A cable harness climbs the outer face of a robot's cast arm and is clamped there. Below the clamp it crosses the sharp rim of a round recess. A plate is wanted between harness and casting. The datum is the clamp's centre; "up" is along the arm.

- The harness is 50 mm across, and shifts and rubs as the arm swings.
- Clamp: two M6 screws 43 mm to the front and rear of the datum; its feet cover 104 by 40 mm and must rest on the plate.
- Two more M6 threads lie 77 mm up, 64 mm to the rear and 58 mm to the front.
- All four are in bosses that end level, 3 mm proud of the casting.
- The recess has a radius of about 139 mm, centred 208 mm below the datum and 4 mm to its rear. It is about 70 mm deep.
- The casting's rear edge lies about 105 mm to the rear of the datum. A stop block stands out from it, from 16 mm below the datum to 28 mm above.
- Oil mist and dust. Quantity: 1,000 a year.

The plate is a smooth bed for a moving harness and carries hardly any load, so 2 mm S235 is enough. It is laser-cut, bent once, and powder-coated so that the harness rubs on a smooth surface.

It lies on the four bosses through 6.6 mm holes. The clamp's own screws pass through two of them, so the plate needs only two more.

Its length follows from the recess. The rim's highest point lies 208 − 139 = 69 mm below the clamp, and the flat of the plate reaches 96 mm down, 27 mm past it; the lip lies 8 mm lower still. Upward it extends 102 mm, to take in the second pair of screws. It is about 190 mm wide, so the harness stays on it as it shifts sideways.

A flat plate alone would only move the sharp edge: the harness would cross the plate's own lower and upper edges, which are 2 mm thick and cut square. So the lower edge has a lip 120 mm wide, centred below the clamp and folded 12 mm toward the arm, into the recess, with an outside radius of 4.5 mm. Its bend starts 3.5 mm below the edge beside it, so that the sheet doesn't tear there, and its ends clear the rim by 15 mm. The flat's other edges, the upper one among them, are rounded to 1 mm on the harness's side before bending and coating.

The outer corners have radii of 4 to 6 mm. The lip is the only fold, so the plate is bent once.

CAD program (build123d, mm):

```python
"""Lower plate. x runs up the arm, y to the front and z toward the arm; the clamp's centre is at (208, 118, 0), on the harness's side.
The places of clamps and screws are given to the front and up from the recess's centre."""

import math
from typing import NamedTuple
from build123d import *

DRILL_POINT = 140


class Side(NamedTuple):
    """A side from which a link is seen. A level is a coordinate along its axis; u and v are the other two, in the order x, y, z."""
    index: int
    sign: int
    frame: Location = Location()

    def at(self, level, u=0, v=0):
        point = [u, v]
        point[self.index:self.index] = [level]
        return (self.frame * Pos(*point)).position

    @property
    def way(self):
        return self.at(self.sign) - self.at(0)

    @property
    def back(self):
        return self._replace(sign=-self.sign)

    def axis(self, u=0, v=0):
        return Axis(self.at(0, u, v), self.way)

    def plane(self, level, u=0, v=0, spin=0):
        return Plane(self.at(level, u, v), self.at(0, *polar(1, spin)) - self.at(0), self.way)

    def place(self, level, u=0, v=0, spin=0):
        return self.plane(level, u, v, spin).location


class Holes(NamedTuple):
    """Like holes: drill, flat (counterbores and spot faces), ream or tap. finish: how deep the reamer or tap goes; point: the drill's angle."""
    name: str
    side: Side
    kind: str
    d: float
    mouth: float
    depth: float
    spots: list
    finish: float = 0
    point: float = DRILL_POINT


class Screws(NamedTuple):
    """ISO 4762 screws with their heads toward a side: they bear at the level seat, and their thread starts at the level joint."""
    size: int
    length: int
    side: Side
    seat: float
    joint: float
    spots: list

    def about(self, u, v):
        return self._replace(spots=moved(self.spots, u, v))

    def places(self):
        return [self.side.place(self.seat, *spot) for spot in self.spots]

    def clear(self, name, from_back=False):
        side, mouth = (self.side.back, self.joint) if from_back else (self.side, self.seat)
        return Holes(name, side, "drill", CLEARANCE[self.size], mouth, abs(self.seat - self.joint) + BREAK_OUT, self.spots)

    def sunk(self, name, mouth):
        return Holes(name, self.side, "flat", COUNTERBORE[self.size], mouth, abs(mouth - self.seat), self.spots)

    def tapped(self, name, through=0, spare=2):
        """spare: pitches of thread beyond the screw's tip, and of drilled hole beyond the thread."""
        thread = math.ceil((through or self.length - abs(self.seat - self.joint)) + spare * PITCH[self.size])
        return Holes(name, self.side, "tap", self.size, self.joint, math.ceil(thread + spare * PITCH[self.size]), self.spots, thread)

    def threads(self):
        end = self.joint - self.side.sign * self.tapped("").finish
        return [thread(self.size, self.side.at(self.joint, *spot), self.side.at(end, *spot)) for spot in self.spots]


class Saddle(NamedTuple):
    """A strap over a room of this span and height, with a screw hole in each foot."""
    thickness: float
    width: float
    span: float
    height: float
    crown: float
    length: float
    holes: float
    hole: float


def polar(r, angle):
    return r * math.cos(math.radians(angle)), r * math.sin(math.radians(angle))


def ring(circle, count, first=0):
    return [polar(circle / 2, first + 360 * k / count) for k in range(count)]


def moved(points, u, v):
    return [(p[0] + u, p[1] + v, *p[2:]) for p in points]


def oblong(u0, u1, v0, v1, r=0):
    return [(u0, v0, r), (u1, v0, r), (u1, v1, r), (u0, v1, r)]


def thread(d, start, end, male=False, pitch=None):
    return {"male": male, "d": d, "pitch": pitch or PITCH[d], "from": list(start), "to": list(end)}


LEFT = Side(1, 1)
RIGHT = Side(1, -1)
TOP = Side(2, 1)
BREAK_OUT = 2
PITCH = {3: 0.5, 4: 0.7, 5: 0.8, 6: 1, 8: 1.25, 10: 1.5, 12: 1.75, 16: 2, 17: 1, 20: 1.5, 23: 1, 25: 1.5, 40: 1.5}
CLEARANCE = {3: 3.4, 4: 4.5, 5: 5.5, 6: 6.6, 8: 9, 10: 11, 12: 13.5, 16: 17.5, 20: 22}
COUNTERBORE = {5: 10, 6: 11, 8: 15, 10: 18, 12: 20, 16: 26, 20: 40}
THIN = 2
HEEL = 2.25
ARM_PAD = -198
SLEEVE = (60, 90)
SQUEEZE = 2
CLAMP = Saddle(THIN, 40, span=SLEEVE[0] - SQUEEZE, height=SLEEVE[0] - SQUEEZE, crown=(SLEEVE[0] - SQUEEZE) / 2, length=104, holes=86, hole=CLEARANCE[6])
ARM_CLAMPS = [(4, 208), (-20, 490)]
ARM_CLAMP_SCREWS = Screws(6, 16, RIGHT, ARM_PAD - 2 * THIN, ARM_PAD, [p for at in ARM_CLAMPS for p in moved(ring(CLAMP.holes, 2), *at)])
PLATE_SCREWS = Screws(6, 12, RIGHT, ARM_PAD - THIN, ARM_PAD, [(-60, 285), (62, 285), (-72, 590), (28, 590)])
PLATE_AT = -114  # where y = 0 lies, to the front of the recess's centre
PLATE, EDGE_RADIUS = [(310, 8, 4), (310, 196, 6), (112, 200, 6), (112, 8, 6)], 1
PLATE_HOLES = [(z, x - PLATE_AT) for x, z in ARM_CLAMP_SCREWS.spots[:2] + PLATE_SCREWS.spots[:2]]
# The lip is folded into the recess; its bend starts 3.5 below the plate's edge, and its root overlaps the plate
LIP_FACE, LIP_ROOT, LIP_SPAN, LIP_DEPTH, LIP_CORNER = 104, 120, (58, 178), 12, 4


def rounded(corners):
    """A face through corners (point, radius)."""
    ends = []
    for (before, _), (point, r), (after, _) in zip(corners[-1:] + corners, corners, corners[1:] + corners):
        a, b = (before - point).normalized(), (after - point).normalized()
        half = math.radians(a.get_angle(b)) / 2
        ends.append((point + a * (r / math.tan(half)), point + (a + b).normalized() * (r / math.sin(half) - r), point + b * (r / math.tan(half))) if r else (point,))
    edges = []
    for here, following in zip(ends, ends[1:] + ends):
        edges += [Edge.make_three_point_arc(*here)] if len(here) == 3 else []
        edges += [Edge.make_line(here[-1], following[0])] if here[-1] != following[0] else []
    return Face(Wire(edges))


def outline(points, side=TOP, level=0):
    """A sketch through corners (u, v) or (u, v, radius), looking toward its side."""
    corners = [(side.at(level, *p[:2]), sum(p[2:])) for p in points]
    face = rounded(corners)
    return face if face.normal_at().dot(side.way) > 0 else rounded(corners[::-1])


def disc(d, side=TOP, level=0, at=(0, 0)):
    return Face(Wire.make_circle(d / 2, side.plane(level, *at)))


def spin(profile, side=TOP, at=(0, 0), mode=Mode.ADD):
    """Revolves corners (r, level) or (r, level, radius) about a side's axis."""
    revolve(rounded([(side.at(p[1], at[0] - p[0], at[1]), sum(p[2:])) for p in profile]), side.axis(*at), mode=mode)


def prism(points, side, start, end, mode=Mode.ADD, taper=0):
    """Extrudes an outline from one level to another."""
    side = side if (end - start) * side.sign > 0 else side.back
    extrude(outline(points, side, start), abs(end - start), taper=taper, mode=mode)


def rod(d, side, start, end, spots=((0, 0),), mode=Mode.ADD, taper=0):
    side = side if (end - start) * side.sign > 0 else side.back
    extrude([disc(d, side, start, spot) for spot in spots], abs(end - start), taper=taper, mode=mode)


t, heel = THIN, HEEL * THIN
with BuildPart() as sheet:
    prism(PLATE, TOP, 0, t)
    fillet(sheet.edges().group_by(Axis.Z)[0], EDGE_RADIUS)  # on the harness's side
    prism([(LIP_ROOT, 0), (LIP_FACE, 0, heel), (LIP_FACE, LIP_DEPTH), (LIP_FACE + t, LIP_DEPTH), (LIP_FACE + t, t, heel - t), (LIP_ROOT, t)], LEFT, *LIP_SPAN)
    fillet(sheet.edges().filter_by(Axis.X).group_by(Axis.Z)[-1], LIP_CORNER)
    rod(CLEARANCE[6], TOP, 0, t, PLATE_HOLES, Mode.SUBTRACT)

result = sheet.part
```
